The operator closes a drone's detergent tank by hand, often in wet gloves, with this screw lid.

- The polyethylene neck stands 12 mm above a flat boss and has a 72 × 3 mm external thread. Its mouth is 56 mm across.
- A flat rubber gasket, 72.6 mm outside, 56 mm inside and 1.5 mm thick, seals on the neck's rim and is squeezed by 0.3 mm. It must stay in the lid when the lid is off.
- With the lid shut, its skirt must not touch the boss.
- A pump draws 3 litres a minute from the tank, which must not collapse or starve the pump.
- Hand torque is about 2 N m.
- Detergent, sun, drops onto paving.
- Needed: 200 a year.

Acetal turns cleanly, stands detergent, and as a different plastic from the neck it is less likely to bind on the thread. Plain acetal chalks and cracks in the sun, so the lid's rod is ordered by name in a UV-stabilised grade; plain acetal looks the same. At 200 a year the lid is turned, and its grip milled.

The inside is 12 mm deep, no more than the neck is high, so the skirt can't reach the boss however far the gasket yields. With 1.2 mm of squeezed gasket, the skirt ends 1.2 mm above the boss. A lid 13 mm deep would leave only 0.2 mm, which a soft gasket can use up. The thread takes the first 8 mm. Behind it the bore opens to 73 mm, which gives the gasket a chamber; the thread's crests are narrower than the gasket and keep it in.

A solid rubber gasket misses its squeeze. With friction of 0.2 on thread and gasket, 2 N m presses the lid down with 2000 / (0.5 + 8.1 + 6.3) = about 130 N, or 0.1 MPa on a rim some 7 mm wide. Solid rubber with a modulus of 3 MPa yields only 0.05 mm to that, not 0.3 mm. So the gasket's designer is asked to cut it, at the same size, from firm closed-cell EPDM sponge that yields by a fifth, or 0.3 mm, at about 0.1 MPa. Where detergent halves the friction, the same hand presses with 2000 / (0.5 + 4.05 + 3.15) = about 260 N and the sponge yields further, which the lid's depth allows for.

The outside is 84 mm, leaving 6 mm outside the thread's major diameter. Twelve shallow flutes, 1 mm deep, give wet gloves a hold.

A 1.5 mm vent goes through the 3 mm top. At 3 l/min air enters at about 47 m/s through the jet's narrowest section, costing some 13 mbar, which the tank and pump can bear.

CAD program (CadQuery, mm):

```python
"""Filler cap, turned from UV-stabilised acetal."""

import cadquery as cq

LEAD_IN = 0.5
FLUTE_D = 8
FLUTE_DEPTH = 1
FILLER_D = 72
CAP_D, CAP_DEPTH, CAP_TOP, CAP_FLUTES, VENT_D = 84, 12, 3, 12, 1.5  # no deeper than the neck is high, so that the skirt can't meet the boss
CAP_THREAD = 8
CAP_OUTSIDE = [(CAP_D / 2 - LEAD_IN, 0), (CAP_D / 2, LEAD_IN), (CAP_D / 2, CAP_DEPTH + CAP_TOP - 2), (CAP_D / 2 - 2, CAP_DEPTH + CAP_TOP)]
CAP_INSIDE = [(FILLER_D / 2, 0), (FILLER_D / 2, CAP_THREAD), (FILLER_D / 2 + 0.5, CAP_THREAD), (FILLER_D / 2 + 0.5, CAP_DEPTH), (VENT_D / 2, CAP_DEPTH), (VENT_D / 2, CAP_DEPTH + CAP_TOP)]


flutes = (
    cq.Workplane("XY")
    .polarArray(CAP_D / 2 - FLUTE_DEPTH + FLUTE_D / 2, 0, 360, CAP_FLUTES)
    .circle(FLUTE_D / 2)
    .extrude(CAP_DEPTH + CAP_TOP)
)

cap = (
    cq.Workplane("XZ")
    .polyline(CAP_OUTSIDE + CAP_INSIDE[::-1])
    .close()
    .revolve(360, (0, 0, 0), (0, 1, 0))
    .cut(flutes)
)

result = cap
```
